Dust must stay out of the front of a slide table's housing, and this part closes it. The housing's face is 72.5 wide and 37 high, with notched corners. Measured up from the mounting face and across from one side, a rod of 11.85 mm slides through at 24.5 and 59.5, and its rubber scraper sits in a 17 mm bore, with its shoulder 0.85 mm below the face, and must be held in. A motor pocket 29.2 high opens from 10 to 41.2 across. M2.5 threads lie at (8, 5.6), (29, 5.6), (8, 46), (29, 46) and (8, 66.9). A 1 mm nitrile gasket lies between and wants a squeeze of a fifth. The moving end plate comes to 3.5 mm from the housing. We need 3,000 a year.

With 3.5 mm of room I make the cover 3 mm thick and sink the screw heads in countersinks. It is moulded in PBT-GF30, which is stiff enough to press a gasket between screws.

A skirt 0.8 wide lands on the housing and leaves 0.8 mm for the gasket, so the squeeze doesn't depend on how hard the screws are driven. Inside the skirt only a land 0.7 wide and a pad at each screw press the rubber; the rest is relieved by 0.2 mm, which keeps the force low.

Two thin-walled spigots reach 1 mm into the housing. One enters the motor pocket with 0.3 mm of play a side and locates the cover. The other, a ring 16.4 across, presses the scraper's shoulder by 0.15 mm and holds it in. The rod's hole is 12.8 mm, so the rod never touches the plastic.

CAD program (FreeCAD, mm):

```python
"""End cover. Z = 0 is the face on the body; the outside lies toward -Z."""

import math
import FreeCAD as App
import Part
from FreeCAD import Vector

CLEARANCE = {2: 2.2, 2.5: 2.9, 3: 3.4, 4: 4.5, 5: 5.5}
LEAD_IN, ROOT_R = 0.3, 0.6
BODY_W = 72.5
BODY_H = 37
NOTCH_H, NOTCH_W, BEVEL, EDGE_R = 3.7, 2.5, 2.7, 0.5
PAD_H = 0.5
ROD_AXIS = (24.5, 59.5)
POCKET_H, POCKET_FROM, POCKET_TO, POCKET_R = 29.2, 10, 41.2, 2  # motor pocket
SCRAPER_D = 17
BUSH_BORE = 12
SCREW_INSET, SCREW_SIDE, SCREW_MIDDLE = 8, 5.6, 46  # cover screws
REAR_SCREWS_AT = [(BODY_H - SCREW_INSET, SCREW_SIDE), (SCREW_INSET, BODY_W - SCREW_SIDE)]
END_SCREWS_AT = REAR_SCREWS_AT + [(SCREW_INSET, SCREW_SIDE), (SCREW_INSET, SCREW_MIDDLE), (BODY_H - SCREW_INSET, SCREW_MIDDLE)]
GASKET_T = 1
GASKET_GAP = 0.8
SKIRT = 0.8
SEAL_LAND = 0.7
END_COVER_T, END_COVER_R, COUNTERSINK_D = 3, 1, 5
SPIGOT_H, SPIGOT_WALL, SPIGOT_PLAY = 1, 1.2, 0.3


def corner_outline(floor=0, inset=0):
    """The four notched and bevelled corners, as lists of points with their radius; floor trims top and bottom."""
    mitre = inset * math.tan(math.pi / 8)
    corner = [(floor + inset, NOTCH_W + BEVEL - floor + mitre, 0), (BEVEL + mitre, NOTCH_W + inset, 0),
              (NOTCH_H + inset, NOTCH_W + inset, inset), (NOTCH_H + inset, inset, max(EDGE_R - inset, 0))]
    return [corner, [(BODY_H - x, y, r) for x, y, r in corner[::-1]],
            [(BODY_H - x, BODY_W - y, r) for x, y, r in corner], [(x, BODY_W - y, r) for x, y, r in corner[::-1]]]


def cover_outline(inset=0):
    """The section of the cover; inset by the skirt, that of its gasket."""
    return [point for corner in corner_outline(PAD_H, inset) for point in corner]


def box_outline(centre, high, wide, radius):
    return [(centre[0] + a * high / 2, centre[1] + b * wide / 2, radius) for a, b in ((-1, -1), (1, -1), (1, 1), (-1, 1))]


def rounded(outline):
    """A face through corners (x, y, radius)."""
    points = [Vector(x, y, 0) for x, y, _ in outline]
    corners = []
    for i, (_, _, radius) in enumerate(outline):
        corner = points[i]
        if radius:
            back = (points[i - 1] - corner).normalize()
            ahead = (points[(i + 1) % len(points)] - corner).normalize()
            half = back.getAngle(ahead) / 2
            corners.append([corner + back * (radius / math.tan(half)),
                            corner + (back + ahead).normalize() * (radius / math.sin(half) - radius),
                            corner + ahead * (radius / math.tan(half))])
        else:
            corners.append([corner])
    edges = []
    for i, corner in enumerate(corners):
        if len(corner) == 3:
            edges.append(Part.Arc(*corner).toShape())
        edges.append(Part.LineSegment(corner[-1], corners[(i + 1) % len(corners)][0]).toShape())
    return Part.Face(Part.Wire(edges))


def pocket_window(less=0):
    """The motor pocket's plain part, which the end cover's spigot enters."""
    return box_outline((BODY_H / 2, (POCKET_FROM + POCKET_TO) / 2), POCKET_H - 2 * less, POCKET_TO - POCKET_FROM - 2 * less, max(POCKET_R - less, 0.6))


cover = rounded(cover_outline()).extrude(Vector(0, 0, -END_COVER_T))

# rounds the two long outer edges and the two short ones
envelope = Part.makeBox(BODY_H - 2 * PAD_H, BODY_W, 2 * END_COVER_T, Vector(PAD_H, 0, -END_COVER_T))
outer_edges = [e for e in envelope.Edges if e.CenterOfMass.z < -END_COVER_T + 0.01]
cover = cover.common(envelope.makeFillet(END_COVER_R, outer_edges))

cover = cover.cut(rounded(cover_outline(SKIRT)).extrude(Vector(0, 0, -GASKET_GAP)))

# relieved, so that only a narrow land and a pad at each screw press the gasket
relief = rounded(cover_outline(SKIRT + SEAL_LAND)).extrude(Vector(0, 0, -GASKET_T))
for x, y in END_SCREWS_AT:
    relief = relief.cut(Part.makeCylinder(COUNTERSINK_D / 2, 3 * GASKET_T, Vector(x, y, -2 * GASKET_T)))
cover = cover.cut(relief)

# spigots: one in the motor pocket, one on the rod scraper
motor_spigot = rounded(pocket_window(SPIGOT_PLAY)).extrude(Vector(0, 0, GASKET_T + SPIGOT_H))
motor_spigot.translate(Vector(0, 0, -GASKET_T))
rod_spigot = Part.makeCylinder(SCRAPER_D / 2 - SPIGOT_PLAY, GASKET_T + SPIGOT_H, Vector(*ROD_AXIS, -GASKET_T))
cover = cover.fuse([motor_spigot, rod_spigot]).removeSplitter()

# inside of the motor spigot, with its rounded root
top = 2 * SPIGOT_H
window = pocket_window(SPIGOT_PLAY + SPIGOT_WALL)
(x0, y0, _), (x1, y1, _) = window[0], window[2]
hollow = Part.makeBox(x1 - x0, y1 - y0, top + GASKET_T, Vector(x0, y0, -GASKET_T))
hollow = hollow.makeFillet(ROOT_R, [e for e in hollow.Edges if e.CenterOfMass.z < top - 0.01])
cover = cover.cut(hollow)

# inside of the rod spigot, with its rounded root and the countersunk hole for the rod
wall_r = SCRAPER_D / 2 - SPIGOT_PLAY - SPIGOT_WALL
hole_r = BUSH_BORE / 2 + 0.4
root = Vector(hole_r, 0, -GASKET_T)
root_end = Vector(wall_r, 0, -GASKET_T + ROOT_R)
root_middle = Vector(wall_r - ROOT_R + ROOT_R * math.sqrt(0.5), 0, -GASKET_T + ROOT_R - ROOT_R * math.sqrt(0.5))
profile = Part.makePolygon([
    root_end,
    Vector(wall_r, 0, top),
    Vector(0, 0, top),
    Vector(0, 0, -END_COVER_T),
    Vector(hole_r + LEAD_IN, 0, -END_COVER_T),
    Vector(hole_r, 0, -END_COVER_T + LEAD_IN),
    root,
])
profile = Part.Wire(profile.Edges + [Part.Arc(root, root_middle, root_end).toShape()])
bore = Part.Face(profile).revolve(Vector(0, 0, 0), Vector(0, 0, 1), 360)
cover = cover.cut(bore.translated(Vector(*ROD_AXIS, 0)))

cover = cover.makeChamfer(LEAD_IN, [e for e in cover.Edges if e.CenterOfMass.z > SPIGOT_H - 0.01])

screw_r = CLEARANCE[2.5] / 2
for x, y in END_SCREWS_AT:
    at = Vector(x, y, -END_COVER_T)
    cover = cover.cut(Part.makeCylinder(screw_r, END_COVER_T, at))
    cover = cover.cut(Part.makeCone(COUNTERSINK_D / 2, screw_r, COUNTERSINK_D / 2 - screw_r, at))

result = cover
Part.show(result)
```
